In a robot's waterway a valve sits between two blocks that are only plugged onto its ends, on 38 mm O-ring joints, and at 6 bar the water drives them apart with 680 N; this part must hold them together. One block is an upright cylinder of 72 mm diameter, whose axis is the datum; the other has two M8 screws 204 mm away, 51 mm to either side of the pipe's line, standing on faces 3 mm below the pipe's axis. Between them the part has to pass a valve 62 mm across and a block 58 mm wide, in damp air, and 60 are needed a year. Behind the cylinder, on the side away from the screws, a motor of 36 mm diameter moves up and down past the part, with its axis 60 mm from the cylinder's.

The force is a straight pull between a round block and two screws, so the tie is a flat U. Its bend lies round the back of the cylinder at 36 mm radius, and its legs run to the screws. The cylinder then needs no threads or lugs.

It is laser-cut from 4 mm stainless sheet, which needs no bending and no paint. Lying on the screws' faces, its middle is only 1 mm below the pipe's axis, so the pull hardly bends it.

The motor leaves 42 mm from the cylinder's axis, and the bend's outer radius is 41 mm, so the band can't be wider there. The band is 5 mm wide where it leaves the cylinder. Each leg carries 340 N there, on 5 x 4 mm, or 17 MPa. The legs widen to about 24 mm at the ends, to leave metal round the 9 mm holes. Their inner edges stay at least 36 mm from the middle, clear of the valve's 31 mm radius. The 1 mm of play at the screws lets the tie be drawn up against the cylinder before they are tightened.

The model, in CadQuery:

```python
"""Pipe tie. Holds dock cylinder and swivel head together against the 680 N with which the water drives them off the valve's nipples.

The cylinder's axis is x = y = 0, the screws lie toward -x, and the pipe's axis is at z = 150.
"""

import cadquery as cq

PAN_X = -204
CLEAR = {3: 3.4, 4: 4.5, 5: 5.5, 6: 6.6, 8: 9, 10: 11}
BLOCK_R = 36
TIE_T, TIE_R, TIE_FOOT = 4, 41, (39, 63)  # the tie round the dock cylinder: thickness, outer radius, and its legs' edges at the swivel head
HEAD_Z = 119
HEAD_EAR = 28
HEAD_SCREWS = [(0, -51), (0, 51)]

tie = (
    cq.Workplane("XY", origin=(0, 0, HEAD_Z + HEAD_EAR))
    .moveTo(0, TIE_R)
    .threePointArc((TIE_R, 0), (0, -TIE_R))
    .lineTo(PAN_X - 12, -TIE_FOOT[1])
    .lineTo(PAN_X - 12, -TIE_FOOT[0])
    .lineTo(0, -BLOCK_R)
    .threePointArc((BLOCK_R, 0), (0, BLOCK_R))
    .lineTo(PAN_X - 12, TIE_FOOT[0])
    .lineTo(PAN_X - 12, TIE_FOOT[1])
    .close()
    .extrude(TIE_T)
    .edges("|Z")
    .edges("<X")
    .fillet(5)
    .faces(">Z")
    .workplane(origin=(PAN_X, 0, 0))
    .pushPoints(HEAD_SCREWS)
    .hole(CLEAR[8])
)

result = tie
```
